- Two of these per robot meet the sprung contacts of a wall dock, so 400 a year are needed.
- Each lies across the front of an insulating block 108 wide, whose vertical front edges have a 1 mm chamfer.
- The strips' centre lines are 26 apart in height.
- The block has an M4 thread in each side, on the strip's centre line and 23 behind the front face. A cable lug goes under one of the screws.
- The block stands in a cover window 124 wide.
- Current: 12 A at up to 29.4 V for about four hours.
- Wiped with disinfectant, and rubbed at every docking.

The contact face should have no screw heads on it, because the dock's contacts slide there. So the strip wraps round the block: both ends bend back 30 mm and are screwed to its sides through 4.5 mm holes.

It is laser cut from 1.5 mm copper and bent twice. The inside radius is 1.5 mm, and the block's chamfer makes room for most of it. Over the bends it measures 111 mm, which leaves 6.5 mm to the window on each side.

A height of 14 mm gives the dock a target and still leaves 12 mm of insulation between the two strips. The section of 21 mm² carries 12 A at under 0.6 A/mm², so heating is slight. Nickel plating keeps disinfectant from tarnishing the copper.

The model, in CadQuery:

```python
"""Charging strip. From the middle of the block's face."""

import cadquery as cq

CLEAR = {3: 3.4, 4: 4.5, 5: 5.5, 6: 6.6, 8: 9}  # clearance holes, ISO 273 medium
REAR = 380
STRIP = (108, 14, 1.5)
STRIP_SCREW_Y = 356


def block(width, depth, height, start, r):
    """Block that runs from start along y, its far upright edges rounded to r."""
    return (
        cq.Workplane("XY", origin=(0, start, 0))
        .box(width, depth, height, centered=(True, False, True))
        .edges("|Z and >Y")
        .fillet(r)
    )


DOCK_FACE = REAR - 1

(length, height, t), screw = STRIP, STRIP_SCREW_Y - DOCK_FACE
end = screw - 7

# a sheet t thick, bent at an inside radius of t
outside = block(length + 2 * t, t - end, height, end, 2 * t)
inside = block(length, -end, height, end, t)
bore = cq.Workplane("YZ").center(screw, 0).circle(CLEAR[4] / 2).extrude(length, both=True)

result = outside.cut(inside).cut(bore)
```
